- A syringe plunger works a toy pincer through two links. This plate and a second, identical one join the plunger to the links.
- Datum: middle of the plunger's thumb disc, x pointing away from the syringe.
- Disc: 15 mm across, 1.4 mm thick. Behind it the plunger's stem is a cross of two 1 mm ribs. The plates lie against both faces of one rib; the other stands square to them.
- Link pins: 2 mm, at x = 9, 6.5 mm either side of the axis. They pass through both plates and are closed with push-on sleeves.
- Force: up to 20 N pushing, 12 N pulling, shared by two plates.
- The plunger is a bought part and can't be drilled or glued.
- 40,000 plates a year.

The disc is the only thing on the plunger that can be gripped in both directions, so the plate is built round it. A slot 1.5 mm wide and 15.4 mm long takes the disc with 0.1 mm of play along the axis, which keeps lost motion small. A 1.1 mm slot runs from there to the rear edge and lets the square rib through. Together they form a T, and the plate simply drops on from the side.

The two link pins also hold the pair together, so no other fastener is needed.

Laser-cut 3 mm plywood suits slots this narrow. The plate is 19.5 x 26.5 mm with 2 mm corners. That leaves 5.5 mm of wood beside the disc slot and about 7 mm between it and the pin holes. The strip behind the disc, which takes a pull, is over 6 mm deep.

The part in CadQuery (millimetres):

```python
"""Crosshead plate."""

import cadquery as cq

T = 3.0
CORNER = 2
PIVOT_D = 2.2
DISC_D = 15
DISC_T = 1.4
RIB_T = 1
BLOCK_BACK = 7
DISC_SLOT_W, DISC_SLOT_L, RIB_SLOT_W = DISC_T + 0.1, DISC_D + 0.4, RIB_T + 0.1
CROSSHEAD_W, CROSSHEAD_FRONT, CROSSHEAD_PIN, CROSSHEAD_PIN_X = 26.5, 12.5, 9, 6.5
BOTH = (-1, 1)
FROM_LEFT = (False, True, False)


def t_slot():
    """Takes the thumb disc, and the rib that stands square to the plate."""
    disc = cq.Workplane("XY").rect(DISC_SLOT_W, DISC_SLOT_L).extrude(T)
    rib = cq.Workplane("XY", origin=(-BLOCK_BACK, 0, 0)).box(
        BLOCK_BACK, RIB_SLOT_W, T, centered=FROM_LEFT
    )
    return disc.union(rib)


plate = (
    cq.Workplane("XY", origin=(-BLOCK_BACK, 0, 0))
    .box(BLOCK_BACK + CROSSHEAD_FRONT, CROSSHEAD_W, T, centered=FROM_LEFT)
    .edges("|Z")
    .fillet(CORNER)
    .faces(">Z")
    .workplane(origin=(0, 0, T))
    .pushPoints([(CROSSHEAD_PIN, s * CROSSHEAD_PIN_X) for s in BOTH])
    .hole(PIVOT_D)
    .cut(t_slot())
)

result = plate
```
